A welding robot stands on a short welded column, and this part joins the column to the floor. The column is a 250 mm square tube with 6 mm walls, welded centrally and upright on the part's top face. Below is a steel floor plate, 450 mm square, with four M16 threads on a 320 mm square about the same centre. The whole station weighs about 242 kg, and a hard stop of the arm adds a tilting moment of about 2.1 kN m in any direction. People handle the part before welding and work beside it afterwards, in a dusty shop. We need 300 a year.

A flat plate does this job, so it is cut from 20 mm S235, which welds readily to the tube. At 380 mm square it stays inside the floor plate and leaves 30 mm from each bolt centre to the edge.

The bolt rows lie 160 − 125 = 35 mm outside the tube's face. Tilting pulls each of two bolts with 2,100 / (2 × 0.32) = 3.3 kN, which bends the plate at the tube with about 230 N m. Over 380 × 20 mm that is 9 MPa, and tilting over a corner about doubles it, which is still little for S235. The thickness is there for stiffness, since any give in the foot is magnified at the torch.

The four holes are drilled to 18 mm, for some play on M16. Outline, bolt holes and the 80 mm centre hole are chamfered by 0.8 mm on both sides. For that the plate is screwed down through two 8 mm holes on a 200 mm circle, which the tube later hides.

CAD program (CadQuery, mm):

```python
"""Pedestal foot."""

import cadquery as cq

CLEAR = {16: 18}
EDGE_BREAK = 0.8  # the chamfer on edges of castings and plates that a hand meets
FOOT_PLATE = 380
PLATE_T = 20
FLOOR_BOLTS, PLATE_HOLE = 320, 80

# The outline, centre hole and anchor holes of the plate, broken on both sides
plate = (
    cq.Workplane("XY")
    .box(FOOT_PLATE, FOOT_PLATE, PLATE_T, centered=(True, True, False))
    .edges("|Z")
    .fillet(15)
    .faces(">Z")
    .workplane()
    .hole(PLATE_HOLE)
    .faces(">Z")
    .workplane()
    .rarray(FLOOR_BOLTS, FLOOR_BOLTS, 2, 2)
    .hole(CLEAR[16])
    .faces("|Z")
    .edges()
    .chamfer(EDGE_BREAK)
)

# hold-down holes, inside the column
result = (
    plate.faces(">Z")
    .workplane()
    .pushPoints([(100, 0), (-100, 0)])
    .hole(8)
)
```
